Design the front half of a 915 mm long, 52 mm wide power-strip housing; 4,000 a year. Datum: x from the inlet end, z from the back, y from mid-width. The outlet face is at z = 110.

- Three outlet blocks, 147 x 52, centred at x = 124.5, 379.5 and 790.5, seat at z = 107.
- Six snap-in outlets, bodies 35.8 x 38.6, sit 103.6 either side of those centres. Their snaps grip up to 1.5 mm.
- A 147 mm controller at x = 585 seats at z = 103 and needs 0.5 mm at each end.
- The rear cover's short leg (outer face y = -24.6, top z = 38) takes five M3 screws at z = 32, 182.5 apart from x = 147 on. Its tall side (inner face y = 24.8) takes six more at z = 102, 89 either side of the block centres.
- Two M4 hanging buttons: x = 137.5 and 759.8, z = 73, on the -y side. They carry 100 N. Each has a spare hole 18.5 mm further along x.
- Flush 3 mm screws also pass the -y side: one into each block, at z = 103 and 2.5 beyond its centre in x; two into the controller's bay, at x = 531 and 647, z = 80; two into the power supply, at x = 667 and 711, z = 63.
- An M6 earth stud is pressed into the -y side at x = 252, z = 62, in a 6 mm hole.
- Keep x < 98, z < 57 free for the cord.

Our brake can't fold a deep, narrow U.

The housing is too deep and narrow to fold as one U, so this half has only one tall leg. It is 1.2 mm DC01, turret-punched, folded and powder coated.

The -y side runs from z = 27.5 to the face and overlaps the cover's leg by 10.5 mm. On the other edge a 13 mm lip hooks inside the cover's tall side with 0.2 mm play for the coat.

The blocks and the controller take the full width, so the face is cut right through there. Five lengths of face remain, and the tall side joins them. The controller's gap is 148.1 mm, which leaves 0.55 mm at each end. The snap-in outlets get windows of 36.2 x 39 mm.

A bare 1.2 mm sheet holds too little thread. The lip's M3 and the buttons' M4 holes are formed into collars 2.3 mm deep. Screws through the tall side sit in countersinks, so nothing but the buttons stands out toward the panel. The rim is broken 0.3 mm for hands.

The model, in CadQuery:

```python
"""Channel."""

import cadquery as cq

LENGTH, WIDTH, FACE_Z, RIM_Z = 915, 52, 110, 27.5
T, R, GAP = 1.2, 1.2, 0.2  # sheet, inner bend radius, play for the coat
BREAK = 0.3  # along the rim, where hands go
NEST = WIDTH / 2 - T - GAP  # half width of what lies between the sides
STEP_X, STEP_Z = 98, 57
LIP_Z, LIP_SCREW = 97, (89, 102)  # the face hooks inside the cover's tall far side
COVER_SCREWS = [(147 + 182.5 * i, 32) for i in range(5)]
STUD_D = 6
SIDE_STUD = (252, 62)
SINK_D = 5.2
CLEAR_D = 3.5
COLLAR_H = 1.1
BUTTON_X, BUTTON_PITCH, BUTTON_Z, SPARE = 137.5, 622.3, 73, 18.5  # cabinet keyholes, 24.5 in apart
BUTTONS = [(BUTTON_X + i * BUTTON_PITCH, BUTTON_Z) for i in (0, 1)]
GROUPS = [124.5, 379.5, 790.5]
WALL = 2
PLAY = 0.2
BLOCK_L, BLOCK_SEAT, BLOCK_SCREW = 147, 3, (2.5, 103)
C19_X = 101
C19_BOSS = (20, 28)
C19_GROOVE = 3.3
C19_HALF = [b / 2 + C19_GROOVE + WALL for b in C19_BOSS]
POST_W = 6
C19_POST = (17.5, 13)
C19_WINDOW = (-C19_HALF[0] - PLAY, C19_POST[0] + POST_W / 2 + PLAY, C19_HALF[1] + PLAY)
CTRL_X = (GROUPS[1] + GROUPS[2]) / 2
CTRL_L = 147
CTRL_SEAT = 7
CTRL_PLAY = 0.55  # at each end of its seat, so that it still pulls out when hot
BAY_SCREWS = [(-54, 80), (62, 80)]
SUPPLY_SCREWS = [(667, 63), (711, 63)]

SEATS = [*[(x, BLOCK_L + 2 * PLAY, BLOCK_SEAT) for x in GROUPS], (CTRL_X, CTRL_L + 2 * CTRL_PLAY, CTRL_SEAT)]
WINDOWS = [(x + s * (C19_X + (C19_WINDOW[0] + C19_WINDOW[1]) / 2), 0) for x in GROUPS for s in (-1, 1)]
BLOCK_FIX = [(x + BLOCK_SCREW[0], BLOCK_SCREW[1]) for x in GROUPS]
LIP_FIX = [(x + s * LIP_SCREW[0], LIP_SCREW[1]) for x in GROUPS for s in (-1, 1)]
BAY_FIX = [(CTRL_X + x, z) for x, z in BAY_SCREWS]
NEAR_FIX = BLOCK_FIX + COVER_SCREWS + BAY_FIX + SUPPLY_SCREWS
BUTTON_TAPS = [(x + dx, z) for x, z in BUTTONS for dx in (0, SPARE)]

face = cq.Workplane("XY", origin=(0, 0, FACE_Z))
near_side = cq.Workplane("XZ", origin=(0, -WIDTH / 2, 0))  # its normal points outward
far_lip = cq.Workplane("XZ", origin=(0, NEST, 0))  # its normal points inward

# The folded sheet
p = (
    cq.Workplane("YZ")
    .moveTo(-WIDTH / 2, RIM_Z)
    .lineTo(-WIDTH / 2, FACE_Z - T - R)
    .tangentArcPoint((T + R, T + R))
    .lineTo(NEST - T - R, FACE_Z)
    .tangentArcPoint((T + R, -T - R))
    .lineTo(NEST, LIP_Z)
    .lineTo(NEST - T, LIP_Z)
    .lineTo(NEST - T, FACE_Z - T - R)
    .tangentArcPoint((-R, R))
    .lineTo(-WIDTH / 2 + T + R, FACE_Z - T)
    .tangentArcPoint((-R, -R))
    .lineTo(-WIDTH / 2 + T, RIM_Z)
    .close()
    .extrude(LENGTH)
)
p = p.cut(cq.Workplane("XY").box(2 * STEP_X, WIDTH, STEP_Z, centered=(True, True, False)))
for x, length, depth in SEATS:
    p = (
        p.copyWorkplane(face)
        .moveTo(x, 0)
        .rect(length, WIDTH)
        .cutBlind(-depth)
        .moveTo(x, NEST / 2)
        .rect(length, NEST)
        .cutBlind(-FACE_Z)
    )

# The edges on both sides of the sheet's cut faces
p = (
    p.faces()
    .filter(lambda f: 2 * f.Area() < T * f.outerWire().Length())
    .edges()
    .filter(lambda e: e.Length() > 1.1 * T)
    .chamfer(BREAK)
)

p = (
    p.copyWorkplane(face)
    .pushPoints(WINDOWS)
    .rect(C19_WINDOW[1] - C19_WINDOW[0], 2 * C19_WINDOW[2])
    .cutBlind(-T)
)

# Countersinks, tapped collars and stud hole in the near side
p = (
    p.copyWorkplane(near_side)
    .pushPoints(NEAR_FIX)
    .cskHole(CLEAR_D, SINK_D, 90, depth=T + 1)
    .pushPoints(BUTTON_TAPS)
    .circle((4 + T) / 2)
    .extrude(-(T + COLLAR_H))
    .pushPoints(BUTTON_TAPS)
    .hole(4, T + COLLAR_H)
    .pushPoints([SIDE_STUD])
    .hole(STUD_D, T)
)

# Tapped collars in the lip
p = (
    p.copyWorkplane(far_lip)
    .pushPoints(LIP_FIX)
    .circle((3 + T) / 2)
    .extrude(T + COLLAR_H)
    .pushPoints(LIP_FIX)
    .circle(3 / 2)
    .cutBlind(T + COLLAR_H)
)

result = p
```
